A castor's damper pushes on two lugs on the outside of the robot's tail wall, which is only 3 thick. We need something inside the wall to take that push into the floor and the side panel. It amounts to 9.5 kN at the end of the stroke, forward and 17° upward.

Positions are x from the robot's middle and z from the ground. The lugs stand either side of x 492, from z 491 to 521, with the damper's eye 22 behind the wall. The floor's top is at z 463 and the panel's inner face at x 525. Between them the floor's edge rises at 45° from x 502.

A cable socket's nut, 30 across flats, sits on the wall's inside at (436, 552). The electrics shelf begins 16 ahead of the wall's inner face.

There is one on each side, so 80 a year.

The push has to reach two edges, the floor and the side panel, so I fill the corner between them with one flat plate. It is laser-cut from 12.7 S355 and welded to wall, panel and floor. In bending it is at least (12.7/3.04)² = 17 times as strong as the same width of wall, and it still leaves 3 to the electrics shelf.

It reaches inward to x 450 and up to z 545, so it backs both lugs over their full height, with 24 to spare above them. The lower outer corner is cut at 45° to follow the floor's edge.

The upper inner corner has a radius of 20. Left square, it would come within 15.7 of the cable socket's centre, and the nut's corners reach 17.3.

The outline has no handed features, so the same plate is turned over for the other side.

CAD program (OpenSCAD, mm):

```openscad
// Tail doubler. x runs out from the robot's middle, y up from the ground and z forward from the tail wall's inner face.

$fn = 96;

T3 = 3.04;
T12 = 12.7;
BODY_HALF = 528;
FLOOR = 460;
PANEL_FOOT = 485.2;
FLOOR_TOP = FLOOR + T3;
INNER_HALF = BODY_HALF - T3;

linear_extrude(T12)
    hull() {
        polygon([
            [450, FLOOR_TOP],
            [INNER_HALF - 23, FLOOR_TOP],
            [INNER_HALF, PANEL_FOOT + 1],
            [INNER_HALF, 545]
        ]);
        translate([450 + 20, 545 - 20]) circle(20);
    }
```
